Needed: 200 a year of a housing that holds a 30 W deuterium lamp, sheds its heat into a fan's air stream and passes its light downwards.

Datum: the upright mounting plate's face, the axis of the downward light, and the lamp's axis, which is level, parallel to the plate and 27 mm in front of it.
- Lamp: bulb 30 across, reaching 56 behind its flange; pilot 31.9 across, 3 long; flange 49 across, 3 thick, seated 42 to the right of the light's axis. The flange has 3.4 mm holes 20.5 above and below the lamp's axis, and a 3.2 mm hole 20.5 towards the plate that sets its rotation.
- A lens tube with an M20 x 1 male thread, ending 7 above its shoulder, screws in from below. Its shoulder seats 25 below the lamp's axis.
- Plate: 4.5 mm holes 12 to the right, 20 above and below.
- The lamp is changed from the front with one hand tool.

Heat sets the material: 6061, sawn from bar, milled and anodised black. The block is 60 x 62 x 50 mm. Its front has six upright grooves, 7 wide and 13 deep, which leave seven fins and raise that face's area from 3,100 to about 10,900 mm². At least 4 mm of metal stays between the grooves and the bore.

The bore is 32 mm, so the 31.9 pilot centres the lamp and the bulb has 1 mm of air round it. At 58 deep it clears the bulb's end by 2 mm and leaves a 4 mm floor.

A dowel in a reamed seat enters the flange's 3.2 mm hole and turns the lamp's window down to the light port. The lamp then goes back aligned, with two M3 screws. The port from below is threaded M20 x 1 for the lens tube. Two M4 threads in the back hold the house to the plate.

The part in CadQuery (millimetres):

```python
"""Lamp house."""

import cadquery as cq

BOTH = (-1, 1)
PITCH = {2.5: 0.45, 3: 0.5, 4: 0.7, 5: 0.8, 6: 1}
DEEP = {3: 7, 4: 9.5}
DOWEL_DEEP = 6
DOWEL_SEAT = 2.98
HOUSE_HALF = 25
HOUSE_END = 42
LAMP_X = 27
HOUSE_X, HOUSE_START, LAMP_BORE, LAMP_DEEP = 60, -20, 32, 58
FIN_YS, FIN_GAP, FIN_DEEP = range(-14, 37, 10), 7, 13
HOUSE_SCREWS = [(12, s * 20) for s in BOTH]
LAMP_SCREWS = [(LAMP_X, s * 20.5) for s in BOTH]
LAMP_PIN = (LAMP_X - 20.5, 0)  # turns the lamp's window to the coupler
COUPLER_THREAD = 20


def holes(face, points, d, depth):
    """Cutters that run from face along its normal."""
    return face.pushPoints(points).circle(d / 2).extrude(depth)


def tapped(face, points, d, depth=None):
    """Blind threads, drilled two pitches deeper."""
    depth = depth or DEEP[d]
    drill = holes(face, points, d - PITCH[d], depth + 2 * PITCH[d])
    return holes(face, points, d, depth).union(drill)


def reamed(face, point, d, depth):
    """A blind fit, drilled a little deeper."""
    drill = holes(face, [point], round(d - 0.15, 1), depth + 0.5)
    return holes(face, [point], d, depth).union(drill)


# The workplanes' normals point into the house
lamp_face = cq.Workplane("XZ", origin=(0, HOUSE_END, 0))
coupler_face = cq.Workplane("XY", origin=(0, 0, -HOUSE_HALF))
screw_face = cq.Workplane("YZ")

fin_gaps = (
    cq.Workplane("XY")
    .pushPoints([(HOUSE_X - FIN_DEEP / 2, y) for y in FIN_YS])
    .rect(FIN_DEEP, FIN_GAP)
    .extrude(HOUSE_HALF, both=True)
)

house = (
    cq.Workplane("XY", origin=(0, HOUSE_START, -HOUSE_HALF))
    .box(HOUSE_X, HOUSE_END - HOUSE_START, 2 * HOUSE_HALF, centered=False)
    .cut(fin_gaps)
    .cut(holes(lamp_face, [(LAMP_X, 0)], LAMP_BORE, LAMP_DEEP))
    .cut(holes(coupler_face, [(LAMP_X, 0)], COUPLER_THREAD, HOUSE_HALF))
    .cut(tapped(lamp_face, LAMP_SCREWS, 3))
    .cut(reamed(lamp_face, LAMP_PIN, DOWEL_SEAT, DOWEL_DEEP))
    .cut(tapped(screw_face, HOUSE_SCREWS, 4))
)

result = house
```
